- Cools six Peltier modules under a PCR sample block and carries both. 1,500 a year.
- Datum: centre of the top face; y rearward, mm.
- Modules: 30 × 30, at x 0 and ±36, y ±19.5. They make 216 W; a block of 268 J/K cooling at 1 °C/s adds 268 W.
- Air flows front to rear.
- Clamping: nine M3 × 20 screws from below, x 0 and ±36, y 0 and ±38.5, 660 N each. Under each head: springs 4.25 high, washer 9 × 0.8. The block's threads start at z 4, at least 4 deep.
- Block pins: 3 mm, x ±27, y 0.
- Lift plate: top at z −46, 1 mm washers; M4 screws x ±61.5, y ±40; 3 mm pins x ±61.5, y 0, standing 6 high.
- Lead screw: 8 mm, central, up to z −20; its nut, 10.2 wide, to −42.
- Cover frame: M3 screws, x ±61, y ±61.
- Room: y −68.5 to 67.5.

**Extruded, then machined.** Fins along the airflow have one constant section, so a 132 mm length is sawn from a 6063 extrusion and milled where modules and screws bear.

**Fins.** Sixteen fins, 2 mm thick and 36 mm high, stand 4.4 mm apart and give 16 × 2 × 0.036 × 0.132 = 0.15 m². The middle gap is 12 mm, so lead screw and nut rise between them.

**Base of 9 mm.** It spreads the modules' heat and takes the clamping. For the strip under one row of modules, 660 × 19 / (36 × 9² / 6) = 26 MPa, before the fins help.

**Screw pockets.** They are 10 mm wide for the 9 mm washers and end 7 mm below the top. A 20 mm screw then reaches 20 − 7 − 0.8 − 4.25 − 4 = 4 mm into the block's thread.

**Side walls of 9 mm.** They stand on the washers and hold the M4 threads. The lower pin holes have 0.1 mm of play, while the block's pins are pressed into the top.

CAD program (CadQuery, mm):

```python
"""Heat sink. Here z = 0 is the underside of fins and walls; the brief's datum, the top face, lies at z = 45."""

import cadquery as cq


def grid(xs, ys):
    return [(x, y) for x in xs for y in ys]


def pm(half, middle=0):
    return middle - half, middle + half


PLATE_T = 6
FIT = 0.03
DOWEL, DOWEL_HOLE = (3, 12), 3.1  # a pin's diameter and length, and the hole it fits with play
SINK, SINK_BASE, SINK_WALL, FIN, FIN_PITCH, FINS, FIN_GAP = (132, 132, 45), 9, 9, 2, 6.4, 8, 12
SINK_SCREWS = grid(pm(61.5), pm(40))
SINK_DOWELS = grid(pm(61.5), (0,))
BLOCK_DOWELS = grid(pm(27), (0,))
PELTIER_X = (-36, 0, 36)
CLAMP_SCREWS = grid(PELTIER_X, (-38.5, 0, 38.5))
CLAMP_POCKET = 10
CLAMP_SEAT = 7
RETAINER_SCREWS = grid(pm(61), pm(61))
CLEAR = {2.5: 2.9, 3: 3.4, 4: 4.5, 5: 5.5, 6: 6.6}
THREAD_PITCH = {2.5: 0.45, 3: 0.5, 4: 0.7, 5: 0.8, 6: 1, 8: 1}
UP = 1
DOWN = -1


def rods(d, length, places, z=0, way=UP):
    return cq.Workplane("XY", origin=(0, 0, z)).pushPoints(places).circle(d / 2).extrude(way * length)


def tapped(d, depth, places, z=0, way=UP):
    """Blind threads, entered from z."""
    pitch = THREAD_PITCH[d]
    return rods(d, depth, places, z, way).union(rods(d - pitch, depth + 3 * pitch, places, z, way))


def mirrored(half):
    return [*half, *[(-x, y) for x, y in reversed(half)]]


def sink_section():
    """x, z of the heat sink: fins hang from the base between two walls, and leave a gap for the lead screw."""
    root, half = SINK[2] - SINK_BASE, [(SINK[0] / 2, SINK[2]), (SINK[0] / 2, 0), (SINK[0] / 2 - SINK_WALL, 0)]
    half.append((SINK[0] / 2 - SINK_WALL, root))
    for x in (FIN_GAP / 2 + k * FIN_PITCH for k in reversed(range(FINS))):
        half += [(x + FIN, root), (x + FIN, 0), (x, 0), (x, root)]
    return mirrored(half)


sink = (
    cq.Workplane("XZ")
    .polyline(sink_section())
    .close()
    .extrude(SINK[1] / 2, both=True)
    .cut(tapped(4, 10, SINK_SCREWS))
    .cut(tapped(3, 8, RETAINER_SCREWS, SINK[2], DOWN))
    .cut(rods(CLAMP_POCKET, SINK[2] - CLAMP_SEAT, CLAMP_SCREWS))
    .cut(rods(CLEAR[3], SINK[2] + 1, CLAMP_SCREWS))
    .cut(rods(DOWEL_HOLE, PLATE_T, SINK_DOWELS))
    .cut(rods(DOWEL[0] - FIT, PLATE_T, BLOCK_DOWELS, SINK[2], DOWN))
)

result = sink
```
